- Left half of the cover over the back pack of a wearable robot. It keeps dust and hands off hoses and valves; 5 a year.
- Datum: the suit's mid-plane for x (outward), the screw seats for y (rearward), the lower screw for z (up).
- Seats: two M4 threads at x 105, z 0 and 90.
- Hoses inside reach y 40.
- Front: the torso cover's edge at y −100. Below: another cover's edge at z −147.3. At x 0: the right half.
- Side: a shoulder cover from x 170 outward, z −67 to 147, back to y 25. In front of y −61 it rises only to z 102, and the arm's cables leave over it there.
- A removable lid, reaching x 92 and z −149 to 142, is held by 2.9 mm tapping screws at x 76, z −113 and 106. Behind it the pack must be reachable.
- From above, a finger must reach a valve at x 155, y −47. Hoist strap and hoses pass at x 0 to 36, y −112 to −40.
- No piece may exceed 350 x 350 x 400 mm.

Five a year can't carry a mould, and the shape is curved both ways, so it is printed in nylon powder, then filled and painted. The wall is 3 mm.

The piece is about 375 mm high, which fits the long side of the machine. Both halves in one would be 361 mm wide as well, and would go in only turned by 45 degrees, at 346 mm each way. That leaves 2 mm to the edges of the powder, where it is cooler and pieces warp, so the halves are made apart.

The screws sit deep inside, so two 13 mm posts, about 74 and 65 mm long, run from the seats out to the rear wall. Each is bored 8.5 mm for the screw's head, down to a 3 mm floor.

The hatch opening ends at x 62, inside the lid's edge. That leaves room at x 76 for two 8 mm bosses with 2.3 mm pilot holes.

The side is cut back round the shoulder cover with a 0.3 mm gap. Above z 100 the shell curves in short of x 170, where the cover starts. A plain edge would leave about 3 mm open along the top and 8 mm at the rear corner, and let dust in. So the edge of the cut there, back of y −45, has a 3 mm lip that reaches out over the cover to x 173, with the same 0.3 mm gap. It stops short of the arm's cables. A 20 mm hole in the top, 8 mm inward and 8 mm rearward of the valve, lets a finger down to it at a slant, and a notch clears strap and hoses.

The model, in CadQuery:

```python
"""Back shell left. x is as in the brief; the screw seats lie at y 352, and the lower screw at z 1295."""

import math
import cadquery as cq

PITCH_Y, PITCH_Z = 305, 1330  # shoulder pitch axis
VANE_LONG = 44
SPIGOT = 5
FLANGE = 15
HOUSING_LONG = VANE_LONG + 2 * SPIGOT
ACTUATOR = HOUSING_LONG + 2 * FLANGE
MOUNT = 16  # thickness of the plates that carry an actuator, and of those that it drives
PITCH_FROM = 113  # the pitch actuator's inner face
EAR_X = PITCH_FROM - MOUNT / 2
EAR_BACK = 352
SHELL_SCREWS = (1295, 1385)
WALL = 3
SEAM = 0.3
OVERRIDE = 20
ARCH_BACK = 252
BACK_ROWS = [(1000, 112, 346, 225), (1050, 140, 386, 225), (1145, 168, 418, 225), (1290, 183, 434, 225), (1380, 180, 426, 225), (1445, 166, 408, 240), (1490, 148, 384, 278), (1526, 126, 364, 306)]
PANEL_HALF, PANEL_LOW, PANEL_TOP = 92, 1146, 1437
SLEEVE_FROM = 170
SLEEVE_BACK = [(PITCH_Y + 72, 1228, 14), (PITCH_Y + 72, 1442, 30)]
CLEARANCE = {3: 3.4, 4: 4.5, 5: 5.5, 6: 6.6, 8: 9}


def sin(degrees):
    return math.sin(math.radians(degrees))


def cos(degrees):
    return math.cos(math.radians(degrees))


def trace(nodes):
    """The corners of an outline, each as (start, middle of its arc or None, end). A node is (u, v, radius)."""
    if sum(a[0] * b[1] - b[0] * a[1] for a, b in zip(nodes, nodes[1:] + nodes[:1])) < 0:
        nodes = nodes[::-1]
    points = [complex(*n[:2]) for n in nodes]
    ways = [(b - a) / abs(b - a) for a, b in zip(points, points[1:] + points[:1])]
    corners = []
    for k, at in enumerate(points):
        come, go = ways[k - 1], ways[k]
        turn = math.atan2((go / come).imag, (go / come).real)
        r = math.copysign(nodes[k][2], turn)
        centre = at - come * r * math.tan(turn / 2) + 1j * come * r
        half = come * complex(math.cos(turn / 2), math.sin(turn / 2))
        corners.append((centre - 1j * come * r, centre - 1j * half * r if abs(r * turn) > 1e-6 else None, centre - 1j * go * r))
    return corners


def both(half):
    """An outline from its half at +u."""
    return list(half) + [(-u, v, r) for u, v, r in half[::-1]]


def prism(axis, a, b, nodes):
    """An outline across an axis, extruded from a to b."""
    plane, way = {"X": ("YZ", 1), "Y": ("XZ", -1), "Z": ("XY", 1)}[axis]
    profile = cq.Workplane(plane).workplane(offset=way * a)
    for k, (start, middle, end) in enumerate(trace(nodes)):
        if k == 0:
            profile = profile.moveTo(start.real, start.imag)
        else:
            profile = profile.lineTo(start.real, start.imag)
        if middle is not None:
            profile = profile.threePointArc((middle.real, middle.imag), (end.real, end.imag))
    return profile.close().extrude(way * (b - a))


def rods(a, b, d, spots):
    """Cylinders along y from a to b, at (x, z) spots."""
    return cq.Workplane("XZ", origin=(0, a, 0)).pushPoints(spots).circle(d / 2).extrude(a - b)


def blend(rows, t):
    """The sizes at t, on curves through the rows that never overshoot them."""
    k = next((i for i in range(len(rows) - 2) if t <= rows[i + 1][0]), len(rows) - 2)
    rates = [[(q - p) / (b[0] - a[0]) for p, q in zip(a[1:], b[1:])] for a, b in zip(rows, rows[1:])]
    slopes = [rates[0], *([2 * p * q / (p + q) if p * q > 0 else 0 for p, q in zip(a, b)] for a, b in zip(rates, rates[1:])), rates[-1]]
    h = rows[k + 1][0] - rows[k][0]
    s = (t - rows[k][0]) / h
    return [(1 + 2 * s) * (1 - s) ** 2 * a + s * (1 - s) ** 2 * h * p + s * s * (3 - 2 * s) * b + s * s * (s - 1) * h * q
            for a, b, p, q in zip(rows[k][1:], rows[k + 1][1:], slopes[k], slopes[k + 1])]


def inset(nodes, wall, ahead=None):
    """An outline moved in by wall; ahead is the same outline 1 mm further on, whose slope thickens the wall."""
    points, later = [complex(*n[:2]) for n in nodes], [complex(*n[:2]) for n in ahead or nodes]
    hand = math.copysign(1, sum((a.conjugate() * b).imag for a, b in zip(points, points[1:] + points[:1])))
    lines = []
    for k, a in enumerate(points):
        j = (k + 1) % len(points)
        way = (points[j] - a) / abs(points[j] - a)
        slope = max(abs(((later[i] - points[i]) / way).imag) for i in (k, j))
        lines.append((a + 1j * hand * way * wall * min(math.hypot(1, slope), 2.5), way))
    moved = []
    for k, node in enumerate(nodes):
        (a, come), (b, go) = lines[k - 1], lines[k]
        at = a + come * ((b - a) / go).imag / (come / go).imag
        moved.append((at.real, at.imag, max(node[2] - wall * math.copysign(1, hand * (go / come).imag), 1)))
    return moved


def poles(z, nodes):
    """The Bezier poles of a section's three corners at +x, four for each."""
    points = []
    for start, middle, end in trace(nodes)[:3]:
        rise, chord = middle - (start + end) / 2, end - start
        side = chord * 2 / 3 * (0.5 - 2 * abs(rise / chord) ** 2)
        points += [start, start + side + rise * 4 / 3, end - side + rise * 4 / 3, end]
    return [cq.Vector(p.real, p.imag, z) for p in points]


def ring(points, inner):
    """A closed section: its rounded corners, the lines between them, and a straight side at x = inner."""
    first, last = points[0], points[-1]
    rear, front = cq.Vector(inner, last.y, last.z), cq.Vector(inner, first.y, first.z)
    return cq.Wire.assembleEdges([
        cq.Edge.makeBezier(points[0:4]),
        cq.Edge.makeLine(points[3], points[4]),
        cq.Edge.makeBezier(points[4:8]),
        cq.Edge.makeLine(points[7], points[8]),
        cq.Edge.makeBezier(points[8:12]),
        cq.Edge.makeLine(last, rear),
        cq.Edge.makeLine(rear, front),
        cq.Edge.makeLine(front, first),
    ])


def between(span, u):
    """The poles at u from 0 to 1, on cubics through the four sections of a span."""
    weights = (
        (1 - 3 * u) * (2 - 3 * u) * (1 - u) / 2,
        9 * u * (2 - 3 * u) * (1 - u) / 2,
        9 * u * (3 * u - 1) * (1 - u) / 2,
        u * (3 * u - 1) * (3 * u - 2) / 2,
    )
    return [p * weights[0] + q * weights[1] + r * weights[2] + s * weights[3] for p, q, r, s in zip(*span)]


def skin(rows, section, radius, inner, wall=0):
    """A smooth solid lofted up from the third row (z, sizes for section()), from x = inner outward, its top edge
    rounded by radius; with wall, the room inside it."""
    places = [*(row[0] for row in rows[2:-1]), rows[-1][0] - radius]
    r = radius - wall

    def cut(t, more=0, past=0):
        return poles(t + past, inset(inset(section(*blend(rows, t)), wall, section(*blend(rows, t + 1))), more))

    spans = [[cut(a + (b - a) * k / 3) for k in range(4)] for a, b in zip(places, places[1:])]
    spans.append([cut(places[-1], r * (1 - cos(angle)), r * sin(angle)) for angle in (0, 25, 50, 75)])
    parts = [cq.Solid.makeLoft([ring(between(span, k / 9), inner) for k in range(10)]) for span in spans]
    return cq.Workplane(obj=parts[0].fuse(*parts[1:], tol=1e-4))


def back_section(half, rear, front):
    return both([(half, front, 6), (half, rear - min(48, (rear - front) / 2), 36), (PANEL_HALF + 4, rear, 30)])


def saddle(w):
    return prism("Y", 200, 460, both([(40, 1478 - w, 120), (128, 1528 - w, 0), (128, 1560, 0)]))


shell_screws = [(EAR_X, z) for z in SHELL_SCREWS]
panel_screws = [(76, z) for z in (PANEL_LOW + 36, PANEL_TOP - 36)]

# lip over the sleeve, where the skin curves in short of it; the cuts below leave WALL of it
lip = prism("X", SLEEVE_FROM - 30, SLEEVE_FROM + WALL, inset([(PITCH_Y + 5, PITCH_Z, 1), (PITCH_Y + 72, PITCH_Z, 1), SLEEVE_BACK[1], (PITCH_Y + 5, 1442, 1)], -SEAM - WALL))

# the room inside, less the saddle's wall and the screw posts
room = (
    skin(BACK_ROWS, back_section, 5, -20, WALL)
    .cut(saddle(WALL + 0.4), clean=False)
    .cut(rods(EAR_BACK, 450, 13, shell_screws), clean=False)
)

shell = (
    skin(BACK_ROWS, back_section, 5, -10)
    .union(lip, clean=False)
    .cut(room, clean=False)
    .cut(saddle(0), clean=False)
)
arch = cq.Workplane("XY", origin=(-200, 200, 990)).box(400, ARCH_BACK + 1 - 200, 550, centered=False)
shell = shell.cut(arch, clean=False)

# round the sleeve; the arm's looms leave in front of it
sleeve = prism("X", SLEEVE_FROM - 8, 200, inset([(200, 1228, 1), *SLEEVE_BACK, (200, 1442, 1)], -SEAM))
shell = shell.cut(sleeve, clean=False)

# over the pitch valve's hand override
override = cq.Workplane("XY", origin=(PITCH_FROM + ACTUATOR / 2 - 8, PITCH_Y + 8, 1430)).circle(OVERRIDE / 2).extrude(110)
shell = shell.cut(override, clean=False)

# service hatch
hatch = (
    cq.Workplane("XZ", origin=(0, 380, (PANEL_LOW + PANEL_TOP) / 2))
    .rect(124, PANEL_TOP - PANEL_LOW - 40)
    .extrude(-80)
    .edges("|Y")
    .fillet(10)
)
shell = shell.cut(hatch, clean=False)

# hoist strap and shoulder hoses
hoist = cq.Workplane("XY", origin=(0, 276, 1440)).rect(72, 72).extrude(100).edges("|Z").fillet(12)
shell = shell.cut(hoist, clean=False)

# holes for M4 button screws, sunk to leave WALL over the seat
shell = shell.cut(rods(EAR_BACK - 1, 460, CLEARANCE[4], shell_screws), clean=False)
shell = shell.cut(rods(EAR_BACK + WALL, 460, 8.5, shell_screws), clean=False)

# the left half, above the tail
left = cq.Workplane("XY", origin=(SEAM / 2, 200, PANEL_LOW + 2)).box(200 - SEAM / 2, 260, 1600 - PANEL_LOW - 2, centered=False)
shell = shell.intersect(left, clean=False)

for x, z in panel_screws:  # bosses
    rear = blend(BACK_ROWS, z)[1]
    shell = shell.union(rods(rear - 11, rear - 2, 8, [(x, z)]), clean=False)
shell = shell.cut(rods(380, 460, 2.3, panel_screws), clean=False)

result = shell
```
